The last part of a robot arm turns at up to 720°/s and holds the customer's tool. Tools use four M4 screws and a 5 mm dowel on a 31.5 mm circle, and a 12 mm pilot. Behind the tool face, in mm: the fixed housing, 60 across, ends at 5.5; a seal for a 42 shaft lies from 5.5 to 9.5; a bearing's inner ring, which must be clamped, begins at 9.5; a shim picked at assembly makes it stand 0.02 proud. A hub with a 36 recess meets the flange at 12, and the drive gear, with a 14 bore and eight M3 threads on a 22 circle, begins at 14. Loads reach 120 N at the face and 12 N m of torque. The arm works indoors with many tool changes; 1,500 are made yearly.

Repeated tool changes wear threads and the dowel hole, and a seal runs on this part, so I make it from C45 steel and black it.

It is a stepped turning. A 60 mm disc, 5 mm thick, matches the housing and clears it by 0.5 mm. Behind it come the 42 mm seal land, whose shoulder presses on the bearing ring, a 36 mm spigot for the hub and a 14 mm nose that centres the gear.

Seven M3 screws go through from the front into the gear. Their heads sink in 6.5 mm counterbores, 5 mm deep, so the tool face stays flat. At 2.5 kN each they hold 17.5 × 0.12 × 11 = 23 N m by friction, against 12.

The M4 threads are 6 mm deep and run on into the metal of the seal land. Pilot, dowel hole and threads are made in one set-up, so that tools sit true to each other. A groove in the rim marks zero.

The model, in FreeCAD:

```python
"""Tool flange. z runs along its axis and out of the tool face, which lies at z = 65; the brief's depths count back from there."""

import math
import FreeCAD as App
import Part
from FreeCAD import Vector

UP = Vector(0, 0, 1)


def polar(radius, angle):
    return radius * math.cos(math.radians(angle)), radius * math.sin(math.radians(angle))


def bolt_circle(diameter, count, first=0):
    return [polar(diameter / 2, first + 360 * k / count) for k in range(count)]


def at_z(z, points):
    return [Vector(p[0], p[1], z) for p in points]


TOOL_FACE = 65
PLAY = 0.04
LEAD_IN = 0.4
PITCH = {3: 0.5, 4: 0.7, 5: 0.8, 6: 1, 8: 1.25, 10: 1.5}
CLEAR = {3: 3.4, 4: 4.5, 5: 5.5, 6: 6.6, 8: 9}
MARK_R = 0.75  # half the width of a zero mark; each axis has a pair, which line up at its zero
GEAR_SET_PILOT = 14
GEAR_SET_OUTPUT = bolt_circle(22, 8, 22.5)
SEAL_Z = 15.5
HUB_WEB = 13
HUB_PILOT = 36
WRIST_SEAL = (42, 48)
J6_SET_Z, FLANGE_SCREW_SEAT = 40, 60
START, CHAMFER = 49, 0.3
TOOL_FLANGE = [(GEAR_SET_PILOT - PLAY, J6_SET_Z + HUB_WEB), (HUB_PILOT - PLAY, J6_SET_Z + SEAL_Z), (WRIST_SEAL[0], 60), (60, TOOL_FACE)]
TOOL_HOLES, TOOL_PIN = bolt_circle(31.5, 4, 45), polar(15.75, -90)  # the 31.5 circle of ISO 9409-1
FLANGE_SCREWS = GEAR_SET_OUTPUT[1:]


def spun(points):
    """Revolves an outline of (radius, z) about z."""
    corners = [Vector(r, 0, z) for r, z in points]
    return Part.Face(Part.makePolygon(corners + corners[:1])).revolve(Vector(0, 0, 0), UP, 360)


def contour(steps, start, chamfer):
    """The (radius, z) corners of a turned shape's outside, with a lead-in on each edge that stands out."""
    points = []
    for d, end in steps:
        points += [(d / 2 - chamfer, start), (d / 2, start + chamfer), (d / 2, end)]
        start = end
    # the last step also stands out at its far end
    r, z = points.pop()
    return points + [(r, z - chamfer), (r - chamfer, z)]


def hole_shape(d, depth, pilot, pilot_depth):
    """The room that the tools of a round feature leave, about z with its mouth at 0."""
    return spun([
        (0, 0),
        (d / 2, 0),
        (d / 2, -depth),
        (pilot / 2, -depth),
        (pilot / 2, -pilot_depth),
        (0, -pilot_depth - 0.3 * pilot),
    ])


piece = spun([(0, START)] + contour(TOOL_FLANGE, START, CHAMFER) + [(0, TOOL_FACE)])

# tool pilot
tool_pilot = spun([(0, 0.1), (6 + LEAD_IN + 0.1, 0.1), (6, -LEAD_IN), (6, -5.5), (0, -5.5)])
rooms = [tool_pilot.translated(Vector(0, 0, TOOL_FACE))]

# flexspline screws and their heads
screw = hole_shape(6.5, TOOL_FACE - FLANGE_SCREW_SEAT, CLEAR[3], 12.5)  # DIN 974-1
rooms += [screw.translated(spot) for spot in at_z(TOOL_FACE, FLANGE_SCREWS)]

# tool screws
tap = hole_shape(4, 6, round(4 - PITCH[4] + 0.01, 1), 6 + 3 * PITCH[4])
rooms += [tap.translated(spot) for spot in at_z(TOOL_FACE, TOOL_HOLES)]

# tool dowel
ream = hole_shape(5, 5, 5 - 0.2, 5 + 1)
rooms += [ream.translated(spot) for spot in at_z(TOOL_FACE, [TOOL_PIN])]

# zero mark
rooms.append(Part.makeBox(1, 2 * MARK_R, 7, Vector(-29.7 - 1, -MARK_R, 59)))

result = piece.cut(rooms)
Part.show(result)
```
